Housing piece for a tilting nose camera. Two of these pieces, one turned over about the lens axis, close round the module. Datum: the tilt axis along x, lens toward -y, joint at z 0.

- Module: sensor block 8 x 8 x 3.6 mm, then a lens 7 mm round and 3.6 long; flat cable 2.5 mm wide leaves at the rear.
- Bearings: seats 4.2 mm round in side walls at x ±9.76, measured at the axis; they lean outward by 0.7° toward the top. A 4 x 1 mm O-ring on each side rubs on these walls and holds the angle.
- Tilt from level to 45° down. Fixed stops, both within x -2 to -6: one below, top at z -2, from y 6.0 to 8.2; one above, at y 6.1, z 6.1.
- Screws: 1.4 x 6, heads 2.7 mm.
- Set by a fingertip; light knocks on the nose.
- 400,000 pieces a year.

Because the piece has to fit itself, each screw feature on one side has its partner on the other. At x 5.9 a screw boss stands 0.8 mm past the joint. At x -5.9 a seat of the same depth receives the other piece's boss, with a well for the screw's head outside. The bosses locate the halves, and two screws close them.

ABS moulds small ribs well if they are thinner than the wall and have draft. Walls are 1.1 mm. The snout leaves 4.1 mm inside each half, so the 8 mm module has 0.2 mm of play in height. Ribs before and behind the sensor stand 3.7 mm apart and keep it from sliding. As thick as the wall, 1.1 mm, and without draft, these four ribs would leave sink marks on the snout and drag in the mould. So they are 0.6 mm thick at the root, 55% of the wall, and narrow toward the joint with 0.7° of draft, which only adds to the sensor's room. The rear two end at x ±4.5: that leaves 0.6 mm of the mould's steel between rib and screw boss, where an end at x 5 would leave less than 0.4 mm. The lens ends 0.4 mm behind the snout's face, which takes the knocks.

The barrel is 18 mm long, so each O-ring has 0.73 to 0.87 mm of room and is squeezed against the wall. Half trunnions, 4 mm across, carry it.

A tab 2 mm thick reaches 8.6 mm behind the axis. On the lower piece it meets one fixed stop when level and the other at 45°. A slot beside it lets the cable out.

CAD program (CadQuery, mm):

```python
"""Camera half."""

import cadquery as cq
from math import radians, tan

DRAFT = 2
RIB_DRAFT = 0.7
GAP = 0.1
SMALL_SCREW = (1.4, 6, 2.7, 1.15)
SMALL_PILOT, SMALL_CLEAR, SMALL_WELL = 1.1, 1.6, 3
SCREW_FLOOR = 1.4  # plastic under a head
BARREL_R, BARREL_HALF, SNOUT_HALF, SNOUT_HIGH, SNOUT_LONG, CAMERA_WALL = 5.6, 9, 5.6, 5.2, 10, 1.1
TRUNNION_D = 4
TRUNNION_L = 3.8
CAMERA_TAB_X, CAMERA_TAB_R, CAMERA_TAB_T, CAMERA_SCREW_X, CAMERA_SPIGOT = (2, 6), 8.6, 2, 5.9, 0.8
CAMERA_SEAT = CAMERA_SPIGOT + SCREW_FLOOR
SENSOR_RIB = 0.6  # at the root; about half the wall, against sink marks
SENSOR_T = 3.6
LENS_D = 7
LENS_L = 3.6
SENSOR_BACK = SNOUT_LONG - 0.4 - LENS_L - SENSOR_T  # ahead of the tilt axis


def slope(angle):
    return tan(radians(angle))


def block(x0, x1, y0, y1, z0, z1, draft=0):
    """A rib or pocket with these sides at z0, narrowing toward z1."""
    width, depth = abs(x1 - x0), abs(y1 - y0)
    base = cq.Workplane("XY", origin=((x0 + x1) / 2, (y0 + y1) / 2, z0)).rect(width, depth)
    if not draft:
        return base.extrude(z1 - z0)
    narrowing = 2 * abs(z1 - z0) * slope(draft)
    return base.workplane(offset=z1 - z0).rect(width - narrowing, depth - narrowing).loft(ruled=True)


def peg(d, z0, z1, draft=0, at=(0, 0)):
    """A boss or core pin of diameter d at z0, narrowing toward z1."""
    return (
        cq.Workplane("XZ")
        .polyline([(0, z0), (d / 2, z0), (d / 2 - abs(z1 - z0) * slope(draft), z1), (0, z1)])
        .close()
        .revolve(360, (0, 0, 0), (0, 1, 0))
        .translate((*at, 0))
    )


def camera_body(inset=0):
    """Half the camera, about its tilt axis, above its seam."""
    return (
        cq.Workplane("YZ")
        .cylinder(2 * BARREL_HALF, BARREL_R - inset)
        .intersect(block(inset - BARREL_HALF, BARREL_HALF - inset, -7, 7, 0, 7, DRAFT))
        .union(block(inset - SNOUT_HALF, SNOUT_HALF - inset, inset - SNOUT_LONG, 0, 0, SNOUT_HIGH - inset, DRAFT))
    )


def camera_openings():
    lens = cq.Workplane("XZ", origin=(0, -SNOUT_LONG, 0)).cylinder(4, LENS_D / 2 + GAP)
    cable = cq.Workplane("XY", origin=(0, CAMERA_TAB_R - 2, 0)).box(3, 7, 0.8)  # way out for the flat cable
    return lens.union(cable)


def camera_well():
    return peg(SMALL_WELL, CAMERA_SEAT, BARREL_R + 1, -RIB_DRAFT, (-CAMERA_SCREW_X, 0))


front = SENSOR_BACK + SENSOR_T + GAP
trunnions = (
    cq.Workplane("YZ")
    .moveTo(-TRUNNION_D / 2, 0)
    .threePointArc((0, TRUNNION_D / 2), (TRUNNION_D / 2, 0))
    .close()
    .extrude(BARREL_HALF + TRUNNION_L, both=True)
)
half = (
    camera_body()
    .union(trunnions)
    .union(block(*CAMERA_TAB_X, 0, CAMERA_TAB_R, 0, CAMERA_TAB_T))  # the lower half's tab ends the tilt both ways
    .cut(camera_body(CAMERA_WALL))
    .cut(camera_openings())
)
for side in (1, -1):  # ribs before and behind the sensor, narrowing from the root; the rear ones end clear of the screw's boss
    half = half.union(
        block(side * 2.4, side * 4.5, -SENSOR_BACK, SENSOR_RIB - SENSOR_BACK, SNOUT_HIGH - 0.6, 1.5, RIB_DRAFT)
    ).union(block(side * 2.9, side * 5, -front, -front - SENSOR_RIB, SNOUT_HIGH - 0.6, 2.4, RIB_DRAFT))
# a screw's boss on one side; on the other its seat, which locates the other half's boss
boss, seat = (CAMERA_SCREW_X, 0), (-CAMERA_SCREW_X, 0)
half = (
    half.union(peg(3.2, -CAMERA_SPIGOT, BARREL_R - 0.8, -RIB_DRAFT, boss))
    .cut(peg(SMALL_PILOT, -CAMERA_SPIGOT, SMALL_SCREW[1] - CAMERA_SEAT + 0.6, at=boss))
    .union(peg(SMALL_WELL + 2.2, 0, BARREL_R - 0.9, -RIB_DRAFT, seat))
    .cut(peg(3.2 + GAP, 0, CAMERA_SPIGOT, at=seat))
    .cut(peg(SMALL_CLEAR, 0, CAMERA_SEAT, at=seat))
    .cut(camera_well())
)

result = half
```
